Two upright side plates carry the deck over a pallet truck's steered drive and tie it to the rear wall. We need 600 a year, one shape for both sides. x runs rearward from the steering axis, z up from the floor.

- Welded to it: deck (z 269–289) inside; shelf (z 120–135) and spring seat (x -43 to -11, z 147–157) outside; rear wall at x 167; skirt rail (z 30–42) at x -78.
- A lift link turns on a 20 mm pin at (17, 218), pushing with about 3 kN just outside the plate.
- Screws: M12 steering stop (-25.9, 231), M10 castor-arm pivot (-80, 97), M4 control unit (-62, 165) and (-62, 275).
- A 9 mm oil hose crosses near (84, 155), moving slightly.
- The lift cylinder's foot pin, with a 26 mm head, is fitted from outside the plate at (147, 48).
- Above the rail, keep x below -78 clear up to z 70 for a scanner.
- Body skin at x -109; ground clearance 30 mm.
- Each plate carries half of a 3.8 kN wheel load.

Half the wheel load, 1.9 kN on a 167 mm arm, bends the plate where it meets the rear wall. There it is 223 mm deep, so 15 mm of thickness sees only about 3 MPa. The pin and the threads need the thickness, not the bending: the link's pin stands out from one side and needs a long hole to hold it square.

The plate is laser-cut S355. The pin hole is reamed after welding, so that the two sides line up, and the other holes are threaded directly.

The nose stops at x -106, 3 mm short of the skin. Its lower front corner is cut away up to z 74 and back to x -78, which opens the scanner's view. The radius in that inside corner is 4 mm, so that it ends at z 70, the top of the scanner's space; one of 8 mm would come down to z 66 and stand 1 mm into that space at z 70. A 68 x 34 mm window with 12 mm corners passes the hose with room to move. The top edge is level with the deck's top, so the deck is welded to a full face. At the rear foot the plate steps up to z 66, which lets the foot pin's head pass with 5 mm above it.

The part in CadQuery (millimetres):

```python
"""Web, drawn lying flat: x is the truck's x, y is the height above the floor, and z runs through the thickness."""

import math
import cadquery as cq

REAR = 185
CLEARANCE = 30
SHELL_T = 3
EDGE_BREAK = 0.3  # on cut edges that a hand can meet; large plates are sanded to it at the bench, before welding and coating
FRAME_T = 15
WALL_X = REAR - SHELL_T - FRAME_T
WEB_NOSE = -106
WEB_CHIN = (-78, 74)
WEB_WINDOW = (40, 108, 138, 172)
WEB_NOTCH = (124, 66)
DECK_Z = 269
DECK_T = 20
DECK_TOP = DECK_Z + DECK_T
PIN_D = 20
LEAD = 0.5
UPPER_RISE = 131


def polar(at, length, angle):
    return (at[0] + length * math.cos(math.radians(angle)), at[1] + length * math.sin(math.radians(angle)))


LINK_PIN = (140, 87)  # x, z of each pivot
UPPER_PIN = (17, LINK_PIN[1] + UPPER_RISE)
SWIVEL_FINGER = (117, 10, 3)
STEER, STOP_D, STOP_Z = 95, 12, 231
STEER_STOP = (polar(polar((0, 0), SWIVEL_FINGER[0] - SWIVEL_FINGER[2], STEER), SWIVEL_FINGER[1] - SWIVEL_FINGER[2], STEER + 90)[0] - SWIVEL_FINGER[2] - STOP_D / 2, STOP_Z)
CASTOR_H = 87
ARM_T = 20
ARM_PIVOT = (-80, CASTOR_H + ARM_T / 2)
WEB_UNIT_AT, WEB_UNIT_BOLTS = (-62, 220), 110  # the converter on the near web, the safety controller on the far one
SIDES = (-1, 1)  # near, far


def grid_of(at, along, across):
    return sorted({(at[0] + i * along / 2, at[1] + j * across / 2) for i in SIDES for j in SIDES})


WEB_M4 = grid_of(WEB_UNIT_AT, 0, WEB_UNIT_BOLTS)


def outline(*corners):
    """A plate through (x, y) or (x, y, corner radius), FRAME_T thick."""
    plate = cq.Workplane("XY").polyline([c[:2] for c in corners]).close().extrude(FRAME_T)
    for x, y, *r in corners:
        if r and r[0]:
            plate = plate.edges("|Z").edges(cq.selectors.NearestToPointSelector((x, y, FRAME_T / 2))).fillet(r[0])
    return plate


def window(x0, x1, y0, y1, r=0):
    return outline((x0, y0, r), (x1, y0, r), (x1, y1, r), (x0, y1, r))


WEB_THREADS = (([STEER_STOP], STOP_D), ([ARM_PIVOT], 10), (WEB_M4, 4))

web = outline(
    (WEB_NOSE, WEB_CHIN[1], 5),
    (*WEB_CHIN, 4),
    (WEB_CHIN[0], CLEARANCE),
    (WEB_NOTCH[0], CLEARANCE, 5),
    (*WEB_NOTCH, 8),
    (WALL_X, WEB_NOTCH[1]),
    (WALL_X, DECK_TOP),
    (WEB_NOSE, DECK_TOP, 5),
).cut(window(*WEB_WINDOW, 12))

# the cut edges on both faces
web = web.faces("|Z").edges().chamfer(EDGE_BREAK)

# through hole with a lead-in from both faces
for side in (">Z", "<Z"):
    web = web.faces(side).workplane(origin=(*UPPER_PIN, 0)).cskHole(PIN_D, PIN_D + 2 * LEAD, 90)

for points, d in WEB_THREADS:
    web = web.faces(">Z").workplane(origin=(0, 0, 0)).pushPoints(points).hole(d)

result = web
```
